At up to 34,700 rpm this piece joins a small drone motor's bell to its bearings and holds the propeller, which lifts with 9 N and strikes the ground now and then. Heights are in mm from the motor's foot: two bearings with 4 mm bores and 5.6 mm inner rings sit at 0.2 to 4.2 and 8.4 to 12.4, with a 0.5 washer under the lower one; the aluminium bell has a 5.2 mm bore from 13.8 to 18, the propeller's hub a 5.05 mm bore from 18 to 25, and an M5 lock nut 6.2 high stands on top. Below the foot there is a 7.9 mm hole with 8 mm of depth, the rotor must draw out by hand for service, and 12,000 are made a year for dry outdoor use.

Running fit, press fit and thread share one axis, so this is a turned piece. Stainless 420 resists rust outdoors and can be hardened through, which guards the journal against wear and the shaft against a lasting bend. Both fits are then ground in one holding, to keep them concentric.

The journal is 3.99 mm, 0.01 mm under the bearings' bore, so it slides through by hand and no fitting force passes through the balls. A 5.5 mm step rests on the upper inner ring without touching the shield.

Above it a 6.8 mm collar sets the bell's height, and a 5.23 mm seat presses into the bell with 0.03 mm of interference. The 5 mm stud centres the propeller; the M5 thread starts at 23.8 mm, below the nut, and ends at 32 mm, above it.

Below the washer, a 3.2 mm groove takes an E-clip that holds the rotor down. The lift stresses that section by only 9 N ÷ 8.0 mm² = 1.1 MPa.

The model, in CadQuery:

```python
"""Shaft."""

import cadquery as cq

TUBE_TOP = 12.4
BEARING_BORE = 4
BEARING_W = 4
JOURNAL_D = BEARING_BORE - 0.01  # f5: the shaft slides through both bearings by hand, so that no force goes through their balls and the rotor draws out
BEARING_Z = (0.2, TUBE_TOP - BEARING_W)
BELL_CEILING = 13.8
BELL_TOP = 18
HUB_BORE = 5.2
PRESS = 0.03
SHAFT_END = -2
SHAFT_TOP = 32
STUD_D = 5
THREAD_FROM = 23.8
RELIEF_D = 3.9
RELIEF_W = 1.5
SHAFT_STEP_D, SHAFT_COLLAR_D, SHAFT_COLLAR_Z, SHAFT_FILLET = 5.5, 6.8, 12.9, 0.15  # the largest blend that the bearing's corner clears
WASHER_T, CLIP_T, CLIP_GROOVE_D = 0.5, 0.6, 3.2  # DIN 6799 3.2
CLIP_Z = BEARING_Z[0] - WASHER_T - CLIP_T


def section(points):
    """The half section of a round piece, from (radius, z)."""
    return cq.Workplane("XZ").polyline(points).close()


journal, seat, stud = JOURNAL_D / 2, (HUB_BORE + PRESS) / 2, STUD_D / 2
shaft = section([
    (0, SHAFT_END), (journal - 0.3, SHAFT_END), (journal, SHAFT_END + 0.3),
    (journal, CLIP_Z - 0.05), (CLIP_GROOVE_D / 2, CLIP_Z - 0.05),
    (CLIP_GROOVE_D / 2, CLIP_Z + CLIP_T), (journal, CLIP_Z + CLIP_T),
    (journal, TUBE_TOP - SHAFT_FILLET), (journal + SHAFT_FILLET, TUBE_TOP),
    (SHAFT_STEP_D / 2, TUBE_TOP), (SHAFT_STEP_D / 2, SHAFT_COLLAR_Z),
    (SHAFT_COLLAR_D / 2, SHAFT_COLLAR_Z), (SHAFT_COLLAR_D / 2, BELL_CEILING),
    (seat, BELL_CEILING), (seat, BELL_TOP - 0.6), (stud, BELL_TOP - 0.2),
    (stud, THREAD_FROM - RELIEF_W), (RELIEF_D / 2, THREAD_FROM - RELIEF_W),
    (RELIEF_D / 2, THREAD_FROM), (stud, THREAD_FROM),
    (stud, SHAFT_TOP - 0.6), (stud - 0.6, SHAFT_TOP), (0, SHAFT_TOP),
]).revolve(360, (0, 0, 0), (0, 1, 0))

result = shaft
```
